- Limits the stroke of a robot's vertical tool shaft: one above the nuts and one below, 8,000 a year.
- Shaft: 16 mm h7, hardened, with ball grooves along it. It may not be drilled or marked, and the collar must go on at any height.
- At over-travel the collar's face meets the end of a nut. The lift motor can then push with 345 N.
- The lower collar enters a 33 mm opening in a cover.
- Its upper face stands 40.3 mm above the shaft's lower end, and grippers need at least 28 mm of free shaft below it.
- Clean indoor air, handled by fitters with a hex key.

A set screw would mark the shaft, so the collar clamps all round. It is a ring with a 16 mm bore, slit 1 mm wide on one side and closed by an M3 cap screw 11.5 mm from the axis.

At 1.2 N m the screw pulls 1.2 / (0.2 x 0.003) = 2,000 N. Even if only that force pressed each half on the shaft, friction of 0.12 would hold 2 x 0.12 x 2,000 = 480 N, well over the 345 N.

The outside is 30 mm, which leaves 1.5 mm all round in the cover's opening. The screw's head is sunk into it, though one edge still stands out about 0.8 mm. The collar is 10 mm thick, so 30.3 mm of shaft stay free for the gripper. Two 3 mm holes run through it, 23 mm apart.

It is turned and reamed from free-cutting bar, then drilled, tapped and slit. Nickel plating keeps it from rusting.

The model, in CadQuery:

```python
"""Stop collar."""

import cadquery as cq

CLEAR = {3: 3.4, 4: 4.5, 5: 5.5}

SHAFT_D = 16
COLLAR_D = 30
COLLAR_THICK = 10
COLLAR_SLIT, COLLAR_SCREW_R, COLLAR_SEAT, COLLAR_HEAD = 1, 11.5, 4, 6
COLLAR_HOLES = [(0, -11.5), (0, 11.5)]


def make_stop_collar():
    ring = (
        cq.Workplane("XY")
        .circle(COLLAR_D / 2)
        .circle(SHAFT_D / 2)
        .extrude(COLLAR_THICK)
        .edges(cq.selectors.RadiusNthSelector(-1))
        .chamfer(0.5)
        .edges(cq.selectors.RadiusNthSelector(0))
        .chamfer(0.3)
    )
    holes = cq.Workplane("XY").pushPoints(COLLAR_HOLES).circle(3 / 2).extrude(COLLAR_THICK)

    # The clamping screw runs along y, across the slit
    screw = cq.Workplane("ZX", origin=(-COLLAR_SCREW_R, 0, COLLAR_THICK / 2))
    thread = screw.circle(1.5).extrude(COLLAR_D / 2, both=True)
    clearance = screw.circle(CLEAR[3] / 2).extrude(COLLAR_D / 2)
    head = (
        screw.workplane(offset=COLLAR_SEAT)
        .circle(COLLAR_HEAD / 2)
        .extrude(COLLAR_D / 2 - COLLAR_SEAT)
    )

    slit = cq.Workplane("XY").box(
        COLLAR_D, COLLAR_SLIT, COLLAR_THICK, centered=(True, True, False)
    ).translate((-COLLAR_D / 2, 0, 0))

    return ring.cut(holes).cut(thread).cut(clearance).cut(head).cut(slit)


result = make_stop_collar()
```
